This housing joins the last two joints of a robot arm and holds both their drives. Datum: the point where the two axes cross.

Each drive has a 90 mm flange that rests on your face, and a body 78 across; its driver board, 76 across, ends 79 mm in, and the tail narrows from there and reaches 129 mm in. Each takes ten M3 on an 84 circle at 30° pitch and a 3 mm dowel.

- Fifth joint: face at x = -132, looking along -x. Holes from 18°, counted from -z toward -y, without 78° and 288°; dowel at 93°. The forearm beyond is 104 across.
- Sixth joint: face at z = -161, looking along -z. Holes from 0°, counted from -x toward +y, without 30° and 180°; dowel at 195°. The tool hub beyond is 95 across.

Both drives are plugged in by hand after fitting. Each peaks at 113 N m; 12 kg hangs 220 mm from the datum along -z. Sealed to IP54, touched by people, 200 a year.

Two drives at right angles need a hollow elbow that is open at both faces, plus a way in for hands. I cut the outer corner off at 45°, 2 mm beyond the crossing point. One opening then reaches the tails of both drives. Its rim has eight M3 threads on a 112 × 84 oval for a cap. Their bosses are only 11 mm deep, and drilled 1.5 mm past the threads, so that the one nearest the fifth joint clears that drive's board by 1.9 mm. At 12.5 mm, with 3 mm drilled past the threads, it would clear the board by only 0.4, and a sand core can shift by more.

The three openings also carry the sand core, so the part is cast in A356. Walls are about 5 mm. The core is offset along slanting sections, which alone would leave only about 3.9 at the inside of the bend. So it is cut back there by 1.1 mm in x and in z, which gives 5 mm, and 6.5 in the corner itself. In the round neck, 113 N m gives about 3.3 MPa in bending and half of that in torsion, so filling the mould sets the wall rather than strength.

Each drive sits in a ring 14 mm deep, bored to 78 and tapering into the wall. The M3 threads are 7 mm deep. The skin flows from about 104 mm at one joint to just under 100 at the other. The outer rims of both joint faces are rounded to 1 mm when the faces are machined, before painting. The sixth joint's stands 1.4 mm proud of the tool hub, where a sharp rim could cut a hand. Seats, rim and threads are machined. Two pin dimples show the joints' zeros, and the outside is painted. The fifth joint has no cast mark besides its dimple, since the forearm has none to face it.

CAD program (FreeCAD, mm):

```python
"""Wrist."""

import math
import FreeCAD as App
import Part
from FreeCAD import Vector

J5_FACE = 132
J6_FACE = 161
J5_CLOCK = 258
TAP_DRILL = {2: 1.6, 2.5: 2.05, 3: 2.5, 4: 3.3, 5: 4.2, 6: 5, 8: 6.8}
RUN_OUT = 3
SHORT_RUN_OUT = 1.5  # under the cap's threads, whose bosses are short to clear the fifth joint's board
LEAD_IN = 0.5
SMALL_WALL = 5
COVER_SCREW = 3
COVER_THREAD = 7.5
BOSS_D = 10
DIMPLE_D, DIMPLE_DEPTH = 5, 2.5  # seats of the zeroing pin
TUBE_D = 101
WRIST_D = 104
WRIST_ROWS = [(-136, -52, -136, 52, 52, 2), (-100, -52, -70, 52, 52, 2), (-72, -52, 5, 52, 52, 2), (-51, -52, 52, 52, 52, 2), (-51, -72, 52, -5, 52, 2),
              (-50.5, -115, 50.5, -90, 50.5, 2), (-50.5, -147, 50.5, -147, 50.5, 2), (-48.5, -165, 48.5, -165, 48.5, 2)]  # inner x, z, outer x, z, half width, fullness
BEND_BACK = 1.1  # the core is cut back so much at the inside of the bend, where its slanting sections would thin the wall
RIM_EDGE = 1  # radius on the outer rims of both joint faces
CAP_LIFT = 2
CAP_SLOPE = 45
CAP_SCREW_OVAL = (56, 42)
BOLTS = 12  # two of the flange's holes, the keepers, hold the drive together
DOWEL_ANGLE = 195
DOWEL_OUT = 4


class Drive:
    """Sizes of the drive in both joints, as far as its housing needs them."""

    keepers = (1, 6)
    flange_t, collar_t, pcd = 7, 4, 84
    case_d, seat_depth = 78, 14
    screw, dowel = (3, 16), (3, 10)


SMALL = Drive()
X, Y, Z = Vector(1, 0, 0), Vector(0, 1, 0), Vector(0, 0, 1)


def pos(x, y, z):
    return App.Placement(Vector(x, y, z), App.Rotation())


def rot(axis, angle):
    return App.Placement(Vector(0, 0, 0), App.Rotation(axis, angle))


# Each face is a placement whose z points out of the part
J5_SEAT = App.Placement(Vector(-J5_FACE, 0, 0), App.Rotation(-Z, -Y, -X, "ZXY"))
J5_DRIVE = J5_SEAT * rot(Z, J5_CLOCK)
J6_SEAT = App.Placement(Vector(0, 0, -J6_FACE), App.Rotation(-X, Y, -Z, "ZXY"))
CAP_MOUTH = rot(Y, CAP_SLOPE) * pos(0, 0, CAP_LIFT)


def polar(r, angle):
    return r * math.cos(math.radians(angle)), r * math.sin(math.radians(angle))


def circle_of(pcd, count):
    return [polar(pcd / 2, 360 * k / count) for k in range(count)]


def seat_holes(s):
    return [p for k, p in enumerate(circle_of(s.pcd, BOLTS)) if k not in s.keepers]


def seat_dowel(s):
    return polar(s.pcd / 2, DOWEL_ANGLE)


CAP_SCREWS = [(x * CAP_SCREW_OVAL[0], y * CAP_SCREW_OVAL[1]) for x, y in circle_of(2, 8)]


def on_barrel(face, d, angle, along):
    """A plane that touches the barrel of diameter d about a face's axis."""
    return face * rot(Z, angle) * pos(d / 2, 0, along) * rot(Y, 90)


WRIST_DIMPLES = [on_barrel(J5_SEAT, WRIST_D, 5, -8), on_barrel(J6_SEAT, TUBE_D, 0, -12)]


def round_piece(face, points):
    """A round piece about a face's axis, from the corners (r, z) of its half section."""
    corners = [Vector(r, 0, z) for r, z in points + points[:1]]
    piece = Part.Face(Part.makePolygon(corners)).revolve(Vector(0, 0, 0), Z, 360)
    return piece.transformed(face.toMatrix())


def drilled(shape, face, points, d, depth):
    holes = [Part.makeCylinder(d / 2, depth, Vector(x, y, 0), -Z).transformed(face.toMatrix()) for x, y in points]
    return shape.cut(holes)


def tapped(shape, face, points, d, depth, run_out=RUN_OUT):
    shape = drilled(shape, face, points, d, depth)
    return drilled(shape, face, points, TAP_DRILL[d], depth + run_out)


def below(shape, face):
    """The part of a shape that lies behind a face."""
    return shape.cut(Part.makeBox(400, 400, 400, Vector(-200, -200, 0)).transformed(face.toMatrix()))


def spline(points, start, end):
    """A cubic spline through points at the parameters 0, 1, 2..., with the given derivatives at its ends."""
    last = len(points) - 1
    steps = [(0, start)]
    for k in range(1, last):
        f, v = steps[-1]
        steps.append((1 / (4 - f), ((points[k + 1] - points[k - 1]) * 3 - v) * (1 / (4 - f))))
    ways = [end]
    for f, v in reversed(steps):
        ways = [v - ways[0] * f] + ways
    poles = [points[0], points[0] + start * (1 / 3)]
    for k in range(1, last):
        poles.append(points[k] * 2 + ways[k] * (2 / 3) - points[k + 1] + ways[k + 1] * (1 / 3))
    poles += [points[-1] - end * (1 / 3), points[-1]]
    curve = Part.BSplineCurve()
    curve.buildFromPolesMultsKnots(poles, [4] + [1] * (last - 1) + [4], [float(k) for k in range(last + 1)], False, 3)
    return curve.toShape()


def flowing(rows, wall=0.0, count=24):
    """A smooth body. Each row spans it from one point of the XZ plane to another, with a half width and a fullness (2 is an ellipse); full sides get draft."""
    for _ in range(4):
        cuts = [tuple(u + (v - u) * t for u, v in zip(a, b)) for a, b in zip(rows, rows[1:]) for t in (0.25, 0.75)]
        rows = [rows[0], *cuts[1:-1], rows[-1]]
    run = [0]
    for a, b in zip(rows, rows[1:]):
        run.append(run[-1] + math.dist(a[:5], b[:5]))
    sections = []
    for k in range(count):
        s = run[-1] * k / (count - 1)
        i = min(sum(r <= s for r in run), len(rows) - 1)
        u0, v0, u1, v1, half, n = (p + (q - p) * (s - run[i - 1]) / (run[i] - run[i - 1]) for p, q in zip(rows[i - 1], rows[i]))
        a, b = Vector(u0, 0, v0), Vector(u1, 0, v1)
        across = (b - a) * ((b.distanceToPoint(a) / 2 - wall) / b.distanceToPoint(a))
        side = Vector(0, wall - half, 0)
        points = []
        for x, y in circle_of(2, 24):
            size = (abs(x) ** n + abs(y) ** n) ** (1 / n)
            points.append((a + b) * 0.5 + (across * (x * (1 - 0.01 * (n - 2) * abs(y))) + side * y) * (1 / size))
        ways = [(points[(j + 1) % 24] - points[j - 1]) * 0.5 for j in range(0, 25, 6)]
        sections.append(Part.Wire([spline((points * 2)[6 * q:6 * q + 7], ways[q], ways[q + 1]) for q in range(4)]))
    return Part.makeLoft(sections, True, False, False, 8)


def cut_seat(shape, face, s):
    """Machines a housing where a drive slides in; the drive seats on the face."""
    r = s.case_d / 2
    shape = shape.cut(round_piece(face, [(0, 0), (r + LEAD_IN, 0), (r, -LEAD_IN), (r, -s.seat_depth - 3), (0, -s.seat_depth - 3)]))
    shape = tapped(shape, face, seat_holes(s), s.screw[0], seat_thread(s))
    return drilled(shape, face, [seat_dowel(s)], s.dowel[0], DOWEL_OUT + 1)


def seat_thread(s):
    return s.screw[1] - s.flange_t - s.collar_t + 2


def keep_seat(core, face, s, outer):
    """Keeps a core out of the ring that carries a drive; the ring tapers into the wall."""
    r, under = s.case_d / 2, -s.seat_depth
    return core.cut(round_piece(face, [(r, 10), (outer, 10), (outer, under - (outer - r) / 2), (r, under)]))


def keep_bosses(core, face, points, reach, depth, d=BOSS_D):
    """Keeps a core out of the screw bosses under a rim; each is tied to the wall."""
    r = d / 2
    slot = Part.Wire([
        Part.LineSegment(Vector(0, -r, 0), Vector(reach, -r, 0)).toShape(),
        Part.Arc(Vector(reach, -r, 0), Vector(reach + r, 0, 0), Vector(reach, r, 0)).toShape(),
        Part.LineSegment(Vector(reach, r, 0), Vector(0, r, 0)).toShape(),
        Part.Arc(Vector(0, r, 0), Vector(-r, 0, 0), Vector(0, -r, 0)).toShape(),
    ])
    boss = Part.Face(slot).extrude(Vector(0, 0, -depth - 4))
    for x, y in points:
        place = face * pos(x, y, 4) * rot(Z, math.degrees(math.atan2(y, x)))
        core = core.cut(boss.transformed(place.toMatrix()))
    return core


def cut_dimples(shape, faces):
    for face in faces:
        shape = drilled(shape, face * pos(0, 0, 1), [(0, 0)], DIMPLE_D, DIMPLE_DEPTH + 1)
    return shape


def wrist_skin():
    skin = flowing(WRIST_ROWS, count=32)
    for face in (J5_SEAT, J6_SEAT, CAP_MOUTH):
        skin = below(skin, face)
    return skin


def wrist_room():
    at_bend = [(x + BEND_BACK, z + BEND_BACK, *rest) for x, z, *rest in WRIST_ROWS[2:5]]
    room = flowing(WRIST_ROWS[:2] + at_bend + WRIST_ROWS[5:], SMALL_WALL, 32)
    room = below(room, CAP_MOUTH * pos(0, 0, 3))
    room = keep_seat(room, J5_SEAT, SMALL, WRIST_D / 2)
    room = keep_seat(room, J6_SEAT, SMALL, TUBE_D / 2)
    return keep_bosses(room, CAP_MOUTH, CAP_SCREWS, 24, 11)


wrist = wrist_skin()
rims = [e for e in wrist.Edges if abs(e.CenterOfMass.x + J5_FACE) < 0.001 or abs(e.CenterOfMass.z + J6_FACE) < 0.001]
wrist = wrist.makeFillet(RIM_EDGE, rims)
wrist = wrist.cut(wrist_room())
wrist = cut_seat(wrist, J5_DRIVE, SMALL)
wrist = cut_seat(wrist, J6_SEAT, SMALL)
wrist = tapped(wrist, CAP_MOUTH, CAP_SCREWS, COVER_SCREW, COVER_THREAD, SHORT_RUN_OUT)
wrist = cut_dimples(wrist, WRIST_DIMPLES)

result = wrist.removeSplitter()
Part.show(result)
```
